In a slow, greased ball bearing, something has to keep neighbouring balls from rubbing on each other. The balls are 12 mm across and run on a 250 mm circle, 52 to a row with one of these parts between each pair, in a round channel 12.2 mm wide. Seated evenly, the balls lie 15.09 mm apart, centre to centre. Parts and balls are fed in from the side through a 14 mm hole, and the whole row must keep about 5 mm of slack so that the last ball can get in. The part only pushes and is pushed along; it carries none of the bearing's load. It works at -20 to 60 C, and we need 104,000 a year.

A small plastic part at 104,000 a year belongs in an injection mould, and PA6 slides well on greased steel.

It is a short drum, 11.6 mm across and 7 mm long, with a ball cup in each end. It nearly fills the channel, which keeps it square to the track. Lying crosswise, its diagonal stays under 13.6 mm, so it passes the 14 mm hole.

The web between the cups sets the slack. Evenly seated balls leave 3.09 mm between them, and the web is 3.02 mm, which gives 4 mm round the row. The cups have a 6.2 mm radius, slightly more than the ball's. A 3.5 mm dimple in each holds grease and lets the ball sink slightly deeper, which adds about 0.9 mm of slack over the row.

The outside drafts 2 degrees both ways from the waist, where the mould parts.

The part in build123d (millimetres):

```python
"""Spacer."""

from math import radians, sin
from build123d import *

PITCH_R = 125
BALL_D, BALLS = 12, 52
BALL_PITCH = 360 / BALLS
SPACER_D, SPACER_L, SPACER_DRAFT = 11.6, 7, 2    # it nearly fills the track, which keeps it square
SLACK, CUP_R = 4, 6.2                    # round a row; the dimples add 0.9, which just lets the last ball in
WEB = 2 * PITCH_R * sin(radians(BALL_PITCH / 2)) - BALL_D - SLACK / BALLS
DIMPLE_D, DIMPLE = 3, 0.4                # grease pocket in each cup

with BuildPart() as spacer:
    with BuildSketch():
        Circle(SPACER_D / 2)
    extrude(amount=SPACER_L / 2, taper=SPACER_DRAFT)
    with Locations((0, 0, WEB / 2 + CUP_R)):
        Sphere(CUP_R, mode=Mode.SUBTRACT)
    with Locations((0, 0, WEB / 2)):
        Cone(DIMPLE_D / 2 - DIMPLE, DIMPLE_D / 2 + DIMPLE, 2 * DIMPLE, mode=Mode.SUBTRACT)
    mirror(about=Plane.XY)

result = spacer.part
```
